This pin plugs a robot's torch lead into the wire feeder. Current, shielding gas and welding wire all pass through it.

Zero is the front face of the plastic grip sleeve; minus is toward the feeder.

- **Feeder:** clamps a nominal 16 mm pin over about 15 mm at its tip.
- **Gas:** argon at 0.5 bar, from an M5 hose barb at −30 mm.
- **Wire liner:** Ø4, threaded in from the tip, where its Ø6 cap presses in and seals.
- **Sleeve:** bore Ø16, from 0 to 63 mm. It must not turn or creep on the pin.
- **Lead:** ends in a copper ferrule with an M12 nose, 11 mm long. A housing with a Ø24 bore surrounds that end.

The current is 300 A at 60% duty, 232 A rms. Hirers plug it in daily, in dust. We make 1,000 a year.

Brass C360 suits a contact that is plugged in daily, and it turns and threads cleanly. The pin is turned from bar and drilled from both ends.

The tip is Ø15.8, so it slides into a 16 mm clamp, with a chamfer to lead it in. Behind it a Ø13 waist takes the gas barb, whose flat shoulder can't seal on a round face: its thread goes in with sealant. With the M5 hole the waist is the weakest section: 104 − 17 = 87 mm², or 2.7 A/mm² at 232 A.

The nose is bored to Ø6. The liner's cap closes its end, so gas can only flow back along the 1 mm gap round the Ø4 liner. Further in the bore widens to 10.25 mm, the tapping size for the ferrule's M12 thread.

Inside the sleeve the pin grows to Ø16.1, a press fit. A smooth seat would hold only by that 0.1 mm: the plastic relaxes with time, and the sleeve could then turn, or creep toward the feeder. So the seat has a diamond knurl of 0.5 mm pitch from 20 to 40 mm, raised to Ø16.4: its crests stand 0.15 mm above the seat and bite into the plastic. The sleeve is pressed on from the tip, so the knurl's first millimetre is tapered. The program draws the knurl as a plain band at its crests. A Ø23 collar, 3 mm thick, stops the sleeve at the lead's end and fits the housing.

CAD program (build123d, mm):

```python
"""Power pin. Z = 0 lies 48 mm from the sleeve's front face, toward the lead; minus Z is toward the feeder."""

from build123d import *

EDGE = 0.4
SLEEVE_L = 48


def radial(r, angle, z):
    """A frame on a round face, its Z pointing outward."""
    return Rot(0, 0, angle) * Pos(r, 0, z) * Rot(0, 90, 0)


def stepped(outside, bore=None, edge=EDGE):
    """A solid of revolution about Z with its corners chamfered. Outside and bore are each a starting height,
    then steps (diameter, up to) or cones (from diameter, to diameter, up to)."""
    def line(z, *steps):
        points = []
        for *d, to in steps:
            points += [Vector(d[0] / 2, z), Vector(d[-1] / 2, to)]
            z = to
        return points

    ring = line(*outside) + line(*(bore or [outside[0], (0, outside[-1][-1])]))[::-1]
    ring = [p for p, q in zip(ring, ring[1:] + ring[:1]) if (p - q).length > 1e-6]
    corners = []
    for a, p, b in zip(ring[-1:] + ring, ring, ring[1:] + ring[:1]):
        back, on = (a - p).normalized(), (b - p).normalized()
        sharp = edge and p.X > 0 and on.cross(back).Z > 0.99 and min((a - p).length, (b - p).length) > 2.2 * edge
        corners += [p + back * edge, p + on * edge] if sharp else [p]
    with BuildPart() as part:
        with BuildSketch(Plane.XZ):
            Polygon(*corners, align=None)
        revolve(axis=Axis.Z)
    return part.part


def pins(d, points, z0, z1, at=Location()):
    return [at * Solid.make_cylinder(d / 2, abs(z1 - z0), Plane((x, y, min(z0, z1)))) for x, y in points]


def drill(d, points, z0, z1, at=Location()):
    add(pins(d, points, z0, z1, at), mode=Mode.SUBTRACT)


CENTRE = [(0, 0)]
FERRULE_THREAD, FERRULE_NOSE = 12, 11
PLUG_BORE, PIN_D, PIN_BORE, PIN_TIP, PIN_TOP = 24, 16, 10.25, -103, 18
PIN_SHOULDER, PIN_NOSE_BORE, PIN_STEP = 15, 6, -55
PIN_WAIST = (13, -86, -70)
PIN_KNURL = (16.4, -28, -8)  # diamond knurl of 0.5 pitch that holds the sleeve, drawn as a plain band at its crests
NIPPLE_AT = radial(PIN_WAIST[0] / 2, 180, -78)

shank, seat = PIN_D - 0.2, PIN_D + 0.1
with BuildPart() as part:
    add(stepped([PIN_TIP, (shank - 2, shank, PIN_TIP + 1), (shank, PIN_WAIST[1]), (PIN_WAIST[0], PIN_WAIST[2]), (shank, -SLEEVE_L), (shank, seat, 2 - SLEEVE_L),
                 (seat, PIN_KNURL[1]), (seat, PIN_KNURL[0], PIN_KNURL[1] + 1), (PIN_KNURL[0], PIN_KNURL[2]),
                 (seat, PIN_SHOULDER), (PLUG_BORE - 1, PIN_TOP)],
                [PIN_TIP, (PIN_NOSE_BORE, PIN_STEP - 1.2), (PIN_NOSE_BORE, PIN_BORE, PIN_STEP), (PIN_BORE, PIN_TOP - FERRULE_NOSE - 3), (FERRULE_THREAD, PIN_TOP)], 0))
    drill(5, CENTRE, 1, -6, NIPPLE_AT)

result = part.part
```
